A placing head needs a cover over its motors, circuit boards and valves. The head is built on an upright plate, 208 wide, 10 thick and 355 high. Sizes are in mm from the plate's front face and lower edge.

- Contents: within the plate's width, up to 93 forward, from 135 to 379 high. The motors, from 135 to 215, give off heat.
- Fixing: in the plate's side edges, 5 behind its front face, at heights 145 and 325.
- Buffers, 20 in diameter, come right up to both side edges at height 205, 5 behind the front face.
- Cables and hoses come in from behind, over the plate's top.
- Nozzles, belts and camera, below 82, stay open.
- Room: 100 forward, 408 high.
- The head accelerates at 20 m/s², so weight counts.
- 600 covers a year.

Weight decides the material. In 1.9 aluminium 5052 the cover weighs about 0.7 kg; the same sheet in steel would be 0.7 x 7.85/2.68 = 2 kg, all of it to be accelerated with the head.

It is laser cut and folded from one piece: a front 98 ahead of the plate, two sides and a short top. The sides lie against the plate's edges, where two screws each hold them; at 20 m/s² all four share only 0.7 x 20 = 14 N. Each side has two holes of 4.5 for these M4 screws, 5 behind the plate's front face, at heights 145 and 325; without them the cover couldn't be fixed.

Each side has a notch 30 high and 21 deep in its rear edge. Without it the buffers would strike the thin sheet instead of the plate.

The top stops 50 short of the plate, which leaves the way in for cables and hoses. The bottom is open, and eleven slots of 5 x 50 in the front, level with the motors, let air through. The cover ends at 105, clear of the camera.

The part in build123d (millimetres):

```python
"""Head cover.

The plate's front face lies at y = -83 and looks toward -y, its lower edge at z = 995, and its middle at x = 0.
"""

import math
from build123d import *

T = 1.9
RAIL_15 = dict(wide=15, high=15, waist=11, screw=4, sink=5.5, top=28, gap=4.5, block=(61, 34), holes=(26, 26), thread=4, deep=6)
BEAM_W = 90
X_RAIL_Y = -BEAM_W / 2
X_RAILS_Z = (1140, 1260)
PLATE_Y, X_MOTOR_Z = X_RAIL_Y - RAIL_15["top"], sum(X_RAILS_Z) / 2
HEAD_W = 208
COVER_Y, COVER_Z = -181, (1100, 1396)
RIGHT = (1, 0, 0)
BACK = (0, 1, 0)
UP = (0, 0, 1)
ALONG, CUT = {"X": RIGHT, "Y": BACK, "Z": UP}, Mode.SUBTRACT


def about(centre, size):
    return centre - size / 2, centre + size / 2


def span(size):
    """A size lies about zero; a pair of ends is put in order."""
    return tuple(sorted(size)) if isinstance(size, (tuple, list)) else about(0, size)


def extent(ends):
    return span(ends)[1] - span(ends)[0]


def row(centre, pitch, count):
    return [centre + pitch * (k - (count - 1) / 2) for k in range(count)]


def rectangle(u, v, radius=0):
    (u0, u1), (v0, v1) = span(u), span(v)
    return [(u0, v0, radius), (u1, v0, radius), (u1, v1, radius), (u0, v1, radius)]


def workplane(axis, at):
    """Sketches across X are drawn in y and z, across Y in x and z, across Z in x and y."""
    return {"X": Plane.YZ, "Y": Plane.XZ, "Z": Plane.XY}[axis].offset(-at if axis == "Y" else at)


def outline(points):
    """The sketch through corners (u, v) or (u, v, radius)."""
    corners, arcs = [Vector(*point[:2]) for point in points], []
    for k, (here, point) in enumerate(zip(corners, points)):
        if len(point) > 2 and point[2]:
            back, on = (corners[k - 1] - here).normalized(), (corners[(k + 1) % len(corners)] - here).normalized()
            half = math.radians(back.get_angle(on)) / 2
            leg, rise = point[2] / math.tan(half), point[2] / math.sin(half) - point[2]
            arcs.append([here + back * leg, here + (back + on).normalized() * rise, here + on * leg])
        else:
            arcs.append([here])
    edges = []
    for arc, following in zip(arcs, arcs[1:] + arcs[:1]):
        if len(arc) > 1:
            edges.append(Edge.make_three_point_arc(*arc))
        if (following[0] - arc[-1]).length > 1e-6:
            edges.append(Edge.make_line(arc[-1], following[0]))
    return Face(Wire(edges))


def prism(axis, points, along, mode=Mode.ADD):
    prisms(axis, [points], along, mode)


def prisms(axis, outlines, along, mode=Mode.ADD):
    """A pattern of sketches in one extrusion."""
    extrude([workplane(axis, span(along)[0]) * outline(points) for points in outlines], extent(along), dir=ALONG[axis], mode=mode)


def band(path, t, radius=None):
    """The section of a sheet that lies to the left of a path (to the right if t is negative). A third number at a corner is its inside radius."""
    corners = [Vector(*point[:2]) for point in path]
    ways = [(b - a).normalized() for a, b in zip(corners, corners[1:])]
    near, far = [], []
    for here, point, before, after in zip(corners, path, ways[:1] + ways, ways + ways[-1:]):
        turn, mitre = before.cross(after).Z * t, Vector(UP).cross(before + after) / (1 + before.dot(after))
        inside = point[2] if len(point) > 2 else radius or abs(t)
        radii = (0, 0) if abs(turn) < 1e-9 else (inside + abs(t), inside) if turn > 0 else (inside, inside + abs(t))
        near.append((here.X, here.Y, radii[0]))
        far.append((here.X + mitre.X * t, here.Y + mitre.Y * t, radii[1]))
    return near + far[::-1]


def folded(axis, path, along, t=T, radius=None):
    prism(axis, band(path, t, radius), along)


def pan(axis, u, v, face, edges, t=T):
    """A sheet at face with flanges that reach to edges, for the low and high side of u and of v; None leaves one off."""
    names, sizes = [name for name in "XYZ" if name != axis], (span(u), span(v))
    sense = math.copysign(1, next(edge for edge in edges if edge is not None) - face)
    for k in (0, 1):
        (low, high), (first, last), others = sizes[k], edges[2 * k:2 * k + 2], edges[2 - 2 * k:4 - 2 * k]
        path = [(low, first)] * (first is not None) + [(low, face), (high, face)] + [(high, last)] * (last is not None)
        order = 1 if names[k] < axis else -1
        width = [end + way * (2 * t + 0.5) * (edge is not None) for end, way, edge in zip(sizes[1 - k], (1, -1), others)]
        folded(names[1 - k], [point[::order] for point in path], width, t * sense * order)


def screw_holes(piece):
    """Cuts the holes that HOLES lists for this piece."""
    for kind in ("counterbore", "clear", "tapped"):
        if tools := [Solid.make_cylinder(d / 2, depth, Plane(mouth, z_dir=way)) for what, d, depth, mouth, way in HOLES[piece] if what == kind]:
            add(tools, mode=CUT)


HOLES = {"Head cover": [("clear", 4.5, T, (side * (HEAD_W / 2 + T), PLATE_Y - 5, z), (-side, 0, 0)) for side in (1, -1) for z in (1140, 1320)]}  # M4, into the plate's edges

with BuildPart() as cover:
    pan("Y", HEAD_W + 2 * T, COVER_Z, COVER_Y, (PLATE_Y + 2, PLATE_Y + 2, None, PLATE_Y - 60))
    prism("X", rectangle((PLATE_Y - 19, PLATE_Y + 20), about(X_MOTOR_Z, 30), 4), 2 * HEAD_W, CUT)  # lets the buffers meet the plate
    prisms("Y", [rectangle(about(x, 5), (1150, 1200), 2.4) for x in row(0, 14, 11)], (COVER_Y, COVER_Y + T), CUT)
    screw_holes("Head cover")

result = cover.part
```
